Design the lens that gathers one four-colour LED's light into a beam of 15 to 30 degrees and blends its colours. The floodlight has 24 of them, so we need 72,000 a year.

Heights are from the circuit board, radii from the LED's axis. The lens sits in a holder with a 33.2 mm bore, on a ledge at 13 mm height whose inner diameter is 31.6 mm. A flat mask with a 30.5 mm opening presses on it at 15 mm. Below the ledge the holder narrows to 24.6 mm inside, with its floor at 1.2 mm. The lens may touch the holder only at the ledge and bore.

It lives behind glass, in sunlight, close to a board that may reach 95 C. Our machines can't mould thick blocks of clear plastic, and any stub left by the gate must stay clear of the bore.

To catch the side rays as well as the forward ones, the LED shines into an 8 mm pocket. The pocket's domed roof bends the forward rays; the slightly curved cone round it turns the side rays forward by total reflection. The aim is 22 degrees, to be tested.

The lens is injection moulded in a clear polycarbonate that bears sunlight. A flat front would leave 13.5 mm of plastic above the cone's tip. So the front steps down toward the middle in four rings, 1.8 mm apart, which cuts this to about 8 mm at the inner ring. The rings carry 101 shallow pebbles, 0.15 mm high, that blend the colours.

The rim is 33 mm across and 2 mm thick. It rests on the ledge, and the mask holds its edge without touching the pebbles. The gate is on a flat of the rim, 15.8 mm from the axis, which gives its stub 0.8 mm to the bore.

The model, in FreeCAD:

```python
"""Lens. A collimator of 22 degrees: the LED shines into the pocket, the curved wall reflects the side rays forward, and the pebbles blend them."""

import FreeCAD as App
import Part
from FreeCAD import Vector
import math

OPENING = 30.5
STANDOFF = 15
LENS_WELL, PEBBLE_RINGS, PEBBLE_PITCH, PEBBLE_H = 10, 4, 2.4, 0.15
LENS_D, LENS_RIM, LENS_TIP, LENS_TIP_D, LENS_POCKET, LENS_BULGE = 33, 2, 1.5, 13, 8, 0.4
GATE_FLAT = 15.8                            # on the lens's rim: the gate's stub stays clear of the holder
LENS_STEP = 1.8                             # from ring to ring of pebbles, or the lens is too thick to mould


def crown_mid(top, end):
    """The middle of the arc that leaves the axis level at height top and runs to end."""
    x, dz = end.x, end.z - top
    radius, angle = (x**2 + dz**2) / (2 * dz), math.atan(dz / x)
    return Vector(radius * math.sin(angle), 0, top + radius * (1 - math.cos(angle)))


def revolved(edges):
    return Part.Face(Part.Wire(edges)).revolve(Vector(0, 0, 0), Vector(0, 0, 1), 360)


def pebble():
    top, edge = Vector(0, 0, PEBBLE_H), Vector(PEBBLE_PITCH / 2 - 0.1, 0, 0)
    return revolved([
        Part.Arc(top, crown_mid(PEBBLE_H, edge), edge).toShape(),
        Part.makePolygon([edge, Vector(0, 0, 0), top]),
    ])


rim, face, pocket, well = STANDOFF - LENS_RIM, OPENING / 2 - 0.3, LENS_POCKET / 2, LENS_WELL / 2
rings = [(well + (PEBBLE_RINGS - k - 0.5) * PEBBLE_PITCH, STANDOFF - k * LENS_STEP) for k in range(PEBBLE_RINGS)]
treads = [Vector(r + side * (PEBBLE_PITCH / 2 - 0.04), 0, z) for r, z in rings for side in (1, -1)]
roof, dome = Vector(pocket - 0.3, 0, 6), Vector(well - 0.3, 0, 8.8)
roof_top, dome_top = Vector(0, 0, 5), Vector(0, 0, 10.7)

tip, wall_end = Vector(LENS_TIP_D / 2, 0, LENS_TIP), Vector(face, 0, rim)
chord = wall_end - tip
wall_mid = (tip + wall_end) * 0.5 + Vector(chord.z, 0, -chord.x) * (LENS_BULGE / chord.Length)

lens = revolved([
    Part.Arc(roof_top, crown_mid(5, roof), roof).toShape(),
    Part.makePolygon([roof, Vector(pocket, 0, LENS_TIP), tip]),
    Part.Arc(tip, wall_mid, wall_end).toShape(),
    Part.makePolygon([wall_end, Vector(LENS_D / 2, 0, rim), Vector(LENS_D / 2, 0, STANDOFF), *treads[1:], dome]),
    Part.Arc(dome, crown_mid(10.7, dome), dome_top).toShape(),
    Part.makePolygon([dome_top, roof_top]),
])
lens = lens.cut(
    Part.makeBox(2 * LENS_D, LENS_D, 2 * LENS_D, Vector(-LENS_D, -GATE_FLAT - LENS_D, -LENS_D))
)
pebbles = []
for r, z in rings:
    count = int(2 * math.pi * r / PEBBLE_PITCH)
    for i in range(count):
        bump = pebble()
        bump.Placement = App.Placement(Vector(0, 0, 0), App.Rotation(Vector(0, 0, 1), i * 360 / count)) * App.Placement(
            Vector(r, 0, z), App.Rotation()
        )
        pebbles.append(bump)
lens = lens.multiFuse(pebbles)

result = lens
Part.show(result)
```
